- Lower half of a 200 mm ball cage that guards a 116 g toy quadcopter and is its landing gear.
- Datum: ball centre, z toward the floor.
- Meets the upper half at ten places on radius 93, every 36° from the nose, alternately at z = 17.5 and -17.5.
- At z = 17.5 the upper half brings a 1.9 mm screw hole and two 1.4 mm pins. At z = -17.5 it brings a 3.5 mm boss with a 1.35 mm pilot, and two 1.6 mm sockets. Pins and sockets: radius 92.6, 5.3 to each side.
- Ten thread-forming screws, 1.7 x 5 with a 3.2 mm head, join the halves, one at each place.
- Five airframe eyes, 6.4 mm across, 4.4 thick, bore 3.7, are clamped at the z = 17.5 places.
- Four rotors of 63.5 mm turn at z = -1.8, centred on radius 60.1 at 45° and 135° to each side of the nose.
- A battery 39 mm wide leaves at the tail, z = 23 to 42.
- Falls 1.5 m (1.7 J), also in the cold.
- 100,000 a year.

The cage is the crash spring, so I want a plastic that bends before it cracks: an impact grade of PP, injection moulded.

Ribs 3.5 mm wide and 1.2 mm thick follow a football pattern. Their flanks lean so that the whole half draws along the pole without slides. The rim zigzags between the two joint heights, which keeps the clips out of the rotors' plane. The nearest rib clears the blades by 5.7 mm. That is at rest: to stop the full fall within this gap takes 300 N on average (1.7 J / 5.7 mm), so the drop test must also show whether a side-on crash pushes a rib into the blades. Along the seam the half's own rib is 4.7 mm wide.

Each joint is half a shallow box, 21.6 mm long. Its hollow is 2.2 mm high, half an eye's thickness, so the closed clip grips the eye. A 3.5 mm boss passes through the eye and takes the screw. At the other five joints a collar takes the screw's head. Chamfered pins and sockets line the halves up.

The foot is a ring 98.6 mm inside, with a 1.3 mm bead within. A tail window lets the battery through. Windows of that size also let a child's hand in, and the blade tips turn only 7 mm behind the cage's outside. So the cage guards the aircraft, not fingers: the toy and its box must carry a warning to keep hands, hair and eyes away from the turning rotors. My 3.5 mm ribs are too narrow for a warning that is read at a glance. So I ask the top shell's designer to print it on the roof behind the power button, 30 x 15 mm with capitals 2 mm high, where it shows through the upper half's windows. I ask the box's designer for the same words on the front. I expect the full fall to take the ribs past yield, so whether the cage stays fit to use has to be tested.

The model, in build123d:

```python
"""Lower cage."""

import math
from functools import cache
from build123d import *

DRAFT = 1
LEAN = math.tan(math.radians(DRAFT))
SHUT_OFF = 3  # the lean of edges along which a mould's halves shut on each other
SHUT_LEAN = math.tan(math.radians(SHUT_OFF))
CAGE_R, RIB_T = 100, 1.2
RIB_W, SEAM_RIB_W, RIB_FLARE_MAX = 3.5, 4.7, 2.8
FLANK_LEAN, LOW_FLANK_LEAN = 4, 11  # a rib's flanks draw by more toward the equator
SECTORS = 5
SECTOR = 360 / SECTORS
CROWN_POLAR, PEAK_POLAR, SIDE_POLAR, BASE_POLAR = 20.1, 43.4, 59, 80.1  # the rings of corners, from the pole
SIDE_TURN, BASE_TURN = 22.4, 11.8  # a pentagon's corners, from its middle
SEAM_Z, BELT_R, BELT_DRAFT = 17.5, 98.8, 0.7
BELT_LEAN = math.tan(math.radians(BELT_DRAFT))
BELT_FLAT_R = (BELT_R - RIB_T) * math.cos(math.radians(SECTOR / 4 - BASE_TURN + 1))  # the slanting ribs' inner face
BELT_KNEE_Z = 14  # above it that face leans in further, so that the mould can shut in the windows' corners
RING_IN_R, RING_OUT_R, FOOT_Z = 49.3, 52.8, 86.4
CAGE_TOP_Z = 96.1  # the upper half's top; not used here, as this half ends at FOOT_Z
BEAD_W, BEAD_H = 0.9, 1.3
PAD_R, PAD_Z, PAD_D, PAD_T, DIMPLE_D, DIMPLE_DEPTH = 82.6, 53.6, 5.4, 1.4, 3, 0.5
CLIP_IN_R, CLIP_L, CLIP_H, CLIP_CORNER, CLIP_WALL = 89, 21.6, 3.2, 5, 1
CLIP_MOUTH_W, CLIP_BACK_R = 15.4, 96.5
CLIP_ROOM = CLIP_H - CLIP_WALL
SCREW_R = 93
COLLAR_D, COLLAR_H, COLLAR_BORE, COLLAR_DEPTH, COLLAR_ROUND = 6.2, 2.1, 4, 1.6, 0.3
CLIP_BOSS_D, CLIP_PILOT_D, CLIP_CLEAR_D = 3.5, 1.35, 1.9
SOCKET_OFFSET, SOCKET_R, SOCKET_D = 5.3, 92.6, 3.2
PIN_D, PIN_IN, PIN_PLAY = 1.4, 2, 0.2
LEAD_IN = 0.3
SOCKET_LEAD = 0.45
PILOT_LEAD = 0.15
PLAY = 0.1


def toward(polar, turn):
    """The unit vector at that angle from the pole and that turn about it."""
    return Vector(0, 0, 1).rotate(Axis.Y, polar).rotate(Axis.Z, turn)


def post(d, z0, z1, draft=DRAFT):
    """A round post or hole from z0 to z1, d across at z0 and narrowing toward z1."""
    high, foot = abs(z1 - z0), Plane((0, 0, z0), x_dir=(1, 0, 0), z_dir=(0, 0, z1 - z0))
    return Solid.make_cone(d / 2, d / 2 - high * math.tan(math.radians(draft)), high, foot) if draft else Solid.make_cylinder(d / 2, high, foot)


def block(x0, x1, y0, y1, z0, z1, draft=DRAFT):
    """A block or pocket from z0 to z1, of these sizes at z0 and narrowing toward z1."""
    with BuildPart() as solid:
        with BuildSketch(Plane(((x0 + x1) / 2, (y0 + y1) / 2, z0), x_dir=(1, 0, 0), z_dir=(0, 0, z1 - z0))):
            Rectangle(abs(x1 - x0), abs(y1 - y0))
        extrude(amount=abs(z1 - z0), taper=draft)
    return solid.part


def turned(profile):
    """The solid that this outline of radii and heights sweeps about z."""
    with BuildPart() as solid:
        with BuildSketch(Plane.XZ):
            Polygon(*profile, align=None)
        revolve(axis=Axis.Z)
    return solid.part


def peg(d, z0, z1, lead=LEAD_IN):
    """A post whose end at z1 is chamfered."""
    neck = z1 - math.copysign(lead, z1 - z0)
    radius = d / 2 - abs(neck - z0) * LEAN
    return turned([(0, z0), (d / 2, z0), (radius, neck), (radius - lead, z1), (0, z1)])


def mouthed(d, z0, z1, lead, draft=DRAFT):
    """A hole whose mouth at z0 is chamfered."""
    neck = z0 + math.copysign(lead, z1 - z0)
    end = d / 2 - abs(z1 - neck) * math.tan(math.radians(draft))
    return turned([(0, z0), (d / 2 + lead, z0), (d / 2, neck), (end, z1), (0, z1)])


def ball(radius, low):
    """The cap of a ball above the height low."""
    with BuildPart() as cap:
        with BuildSketch(Plane.XZ):
            Circle(radius)
            with Locations((0, low)):
                Rectangle(2 * radius, 2 * radius, align=Align.MIN, mode=Mode.INTERSECT)
        revolve(axis=Axis.Z)
    return cap.part


@cache
def globe(inset):
    """The cage's outside, less inset: a ball with a drafted belt, which is flat under the ten slanting ribs."""
    radius, half = BELT_R - inset, SECTOR / 2
    rim = lambda turn: toward(90, turn) * radius
    with BuildPart() as solid:
        with BuildSketch():
            with BuildLine():
                for turn in (k * half for k in range(2 * SECTORS)):
                    ThreePointArc(rim(turn - BASE_TURN + 1), rim(turn), rim(turn + BASE_TURN - 1))
                    Line(rim(turn + BASE_TURN - 1), rim(turn + half - BASE_TURN + 1))
            make_face()
        extrude(amount=CAGE_R, taper=BELT_DRAFT)
        mirror(about=Plane.XY)
        add(ball(CAGE_R - inset, -2 * SEAM_Z), mode=Mode.INTERSECT)
    return solid.part


@cache
def cage_room():
    """The inside of a cage half."""
    low = -2 * SEAM_Z
    with BuildPart() as room:
        with BuildSketch(Plane.XY.offset(low)):
            RegularPolygon(BELT_FLAT_R - BELT_KNEE_Z * BELT_LEAN + (BELT_KNEE_Z - low) * SHUT_LEAN, 2 * SECTORS, major_radius=False)
        extrude(amount=CAGE_R - low, taper=SHUT_OFF)
        add(globe(RIB_T), mode=Mode.INTERSECT)
    return room.part


def cell(corners, insets, way=1, deep=RIB_T, lean=FLANK_LEAN):
    """The opening between the ribs that join these corners, each rib reaching its inset into it.
    The ribs' flanks lean, to that depth under the ball, until they draw toward the pole (way 1) or away from it (way -1)."""
    middle, edges = sum(corners, Vector()).normalized(), list(zip(corners, corners[1:] + corners[:1]))
    normals = [a.cross(b).normalized() for a, b in edges]
    normals = [n if n.dot(middle) > 0 else -n for n in normals]

    def outline(depth):
        radius = CAGE_R - depth

        def reach(k, at):
            flare = min(RIB_T * max(lean * LEAN - way * normals[k].Z, 0) / max(at.Z, LEAN), RIB_FLARE_MAX)
            return insets[k] + way * flare * depth / RIB_T

        def corner(k):
            m, n, at = normals[k - 1], normals[k], corners[k]
            a, b, c = reach(k - 1, at), reach(k, at), m.dot(n)
            aside = (m * (a - b * c) + n * (b - a * c)) / (1 - c * c)
            return aside + at * math.sqrt(radius**2 - aside.length**2)

        points, arcs = [corner(k) for k in range(len(corners))], []
        for k, (a, b) in enumerate(zip(points, points[1:] + points[:1])):
            at = (a + b - normals[k] * (a + b).dot(normals[k])).normalized()
            arcs.append(Edge.make_three_point_arc(a, normals[k] * reach(k, at) + at * math.sqrt(radius**2 - reach(k, at) ** 2), b))
        return Wire(arcs), points

    (outer, outer_points), (inner, inner_points) = outline(-PLAY), outline(deep + PLAY)
    flat = lambda points, far: Wire.make_polygon([p * (far / p.dot(middle)) for p in points])
    return Solid.make_loft([flat(inner_points, 0.8 * CAGE_R), inner, outer, flat(outer_points, 1.05 * CAGE_R)], ruled=True)


def crown_cell(inset):
    return cell([toward(CROWN_POLAR, k * SECTOR) for k in range(SECTORS)], [inset] * SECTORS, way=-1)


def valley(top, grow=0, reach=1.1 * CAGE_R):
    """The notch about +x in a half's rim that takes a lobe of the other half."""
    normal = toward(BASE_POLAR, BASE_TURN).cross(toward(180 - BASE_POLAR, SECTOR / 2 - BASE_TURN)).normalized()
    normal, low = normal if normal.Y > 0 else -normal, -SEAM_Z - 1
    width = lambda x, z: (grow - normal.X * x - normal.Z * z) / normal.Y
    ends = [Wire.make_polygon([(x, -width(x, low), low), (x, width(x, low), low), (x, width(x, top), top), (x, -width(x, top), top)]) for x in (0.8 * CAGE_R, reach)]
    return Solid.make_loft(ends, ruled=True)


def clip_room(seam):
    """The hollow of half a clip, open toward the middle of the ball and toward the seam."""
    return block(CLIP_IN_R - 3, CLIP_BACK_R, -CLIP_MOUTH_W / 2, CLIP_MOUTH_W / 2, seam, seam + CLIP_ROOM)


def half_clip(seam, taper):
    """A shallow box on the rib about +x, standing on the seam."""
    with BuildPart() as box:
        with BuildSketch(Plane.XY.offset(seam)) as plan:
            with Locations((CLIP_IN_R, 0)):
                Rectangle(CAGE_R - CLIP_IN_R, CLIP_L, align=(Align.MIN, Align.CENTER))
            fillet(plan.vertices().group_by(Axis.X)[0], CLIP_CORNER)
        extrude(amount=CLIP_H, taper=taper)
        add(globe(RIB_T / 2).rotate(Axis.Z, 180), mode=Mode.INTERSECT)
        add(clip_room(seam), mode=Mode.SUBTRACT)
    return box.part


@cache
def clip_lid():
    """The half clip on a lobe: a collar for the screw's head, and two locating pins."""
    top, ceiling = CLIP_H - SEAM_Z, CLIP_ROOM - SEAM_Z
    with BuildPart() as lid:
        add(half_clip(-SEAM_Z, DRAFT))
        with Locations((SCREW_R, 0)):
            add(post(COLLAR_D, top, top + COLLAR_H))
            fillet(lid.edges().group_by(Axis.Z)[-1], COLLAR_ROUND)
            add(post(COLLAR_BORE, top + COLLAR_H, top + COLLAR_H - COLLAR_DEPTH), mode=Mode.SUBTRACT)
            add(post(CLIP_CLEAR_D, ceiling, top + COLLAR_H, 0), mode=Mode.SUBTRACT)
        with Locations((SOCKET_R, -SOCKET_OFFSET), (SOCKET_R, SOCKET_OFFSET)):
            add(peg(PIN_D, ceiling, -SEAM_Z - PIN_IN))
    return lid.part


@cache
def clip_base():
    """The half clip in a valley: the screw's boss, and two sockets for the lid's pins."""
    ceiling = SEAM_Z + CLIP_ROOM
    with BuildPart() as base:
        add(half_clip(SEAM_Z, -DRAFT))
        with Locations((SCREW_R, 0)):
            add(peg(CLIP_BOSS_D, ceiling, SEAM_Z - CLIP_ROOM))
            add(mouthed(CLIP_PILOT_D, SEAM_Z - CLIP_ROOM, ceiling, PILOT_LEAD, 0), mode=Mode.SUBTRACT)
        with Locations((SOCKET_R, -SOCKET_OFFSET), (SOCKET_R, SOCKET_OFFSET)):
            add(post(SOCKET_D, ceiling, SEAM_Z))
            add(mouthed(PIN_D + PIN_PLAY, SEAM_Z, ceiling, SOCKET_LEAD), mode=Mode.SUBTRACT)
    return base.part


def landing_bead():
    """The stiffening bead inside the landing ring and the five ribs that lead to it."""
    middle, peak, low = (RING_IN_R + RING_OUT_R) / 2, CAGE_R * toward(PEAK_POLAR, 0).X - RIB_W / 2, 0.75 * FOOT_Z
    ring_half, fin_w = BEAD_W / 2 + 4 * LEAN, BEAD_W + 30 * LEAN
    with BuildPart() as bead:
        add(turned([(middle - ring_half, FOOT_Z), (middle + ring_half, FOOT_Z), (middle + ring_half - 8 * LEAN, FOOT_Z - 8), (middle - ring_half + 8 * LEAN, FOOT_Z - 8)]))
        with PolarLocations(0, SECTORS):
            add(block(middle, peak, -fin_w / 2, fin_w / 2, FOOT_Z, low))
        add(ball(CAGE_R - RIB_T / 2, 0).rotate(Axis.Z, SECTOR / 2), mode=Mode.INTERSECT)
        add(ball(CAGE_R - RIB_T - BEAD_H, 0).rotate(Axis.Z, SECTOR / 2), mode=Mode.SUBTRACT)
    return bead.part


landing = True

rib, half = RIB_W / 2, SECTOR / 2
pair = lambda polar, turn: (toward(polar, -turn), toward(polar, turn))
side, base = pair(SIDE_POLAR, SIDE_TURN), pair(BASE_POLAR, BASE_TURN)
crown, peak, brow = pair(CROWN_POLAR, half), pair(PEAK_POLAR, half), pair(SIDE_POLAR, half - SIDE_TURN)
waist, chin = pair(BASE_POLAR, half - BASE_TURN), pair(180 - BASE_POLAR, BASE_TURN)
pentagon = cell([toward(PEAK_POLAR, 0), side[0], *base, side[1]], [rib, rib, 0, rib, rib]).split(Plane.XY.offset(SEAM_Z + CLIP_H))
low_hexagon = cell([brow[0], waist[0], *chin, waist[1], brow[1]], [rib, SEAM_RIB_W, 0, SEAM_RIB_W, rib, rib], deep=2 * RIB_T, lean=LOW_FLANK_LEAN).split(Plane.XY.offset(CLIP_H - SEAM_Z))
high_hexagon = cell([crown[0], peak[0], *brow, peak[1], crown[1]], [rib] * 6)
if landing:
    high_hexagon = high_hexagon.cut(post(2 * RING_OUT_R, FOOT_Z - 4, CAGE_R + 10).rotate(Axis.Z, 180))
with BuildPart() as cage:
    add(globe(0))
    split(bisect_by=Plane.XY.offset(-SEAM_Z))
    add(cage_room(), mode=Mode.SUBTRACT)
    split(bisect_by=Plane.XY.offset(FOOT_Z if landing else CAGE_TOP_Z), keep=Keep.BOTTOM)
    if landing:
        add(post(2 * RING_IN_R, FOOT_Z - 4, FOOT_Z), mode=Mode.SUBTRACT)
    else:
        add(crown_cell(rib), mode=Mode.SUBTRACT)
    with PolarLocations(0, SECTORS):
        add(pentagon, mode=Mode.SUBTRACT)
        add(valley(SEAM_Z), mode=Mode.SUBTRACT)
    with PolarLocations(0, SECTORS, half):
        add(high_hexagon, mode=Mode.SUBTRACT)
        add(low_hexagon, mode=Mode.SUBTRACT)
    if landing:
        add(landing_bead())
    with PolarLocations(0, SECTORS):
        add(clip_base())
    with PolarLocations(0, SECTORS, half):
        add(clip_lid())
    with PolarLocations(PAD_R, SECTORS, half):
        add(post(PAD_D, PAD_Z, PAD_Z - PAD_T))
        add(post(DIMPLE_D, PAD_Z + 2, PAD_Z - DIMPLE_DEPTH), mode=Mode.SUBTRACT)

result = cage.part
```
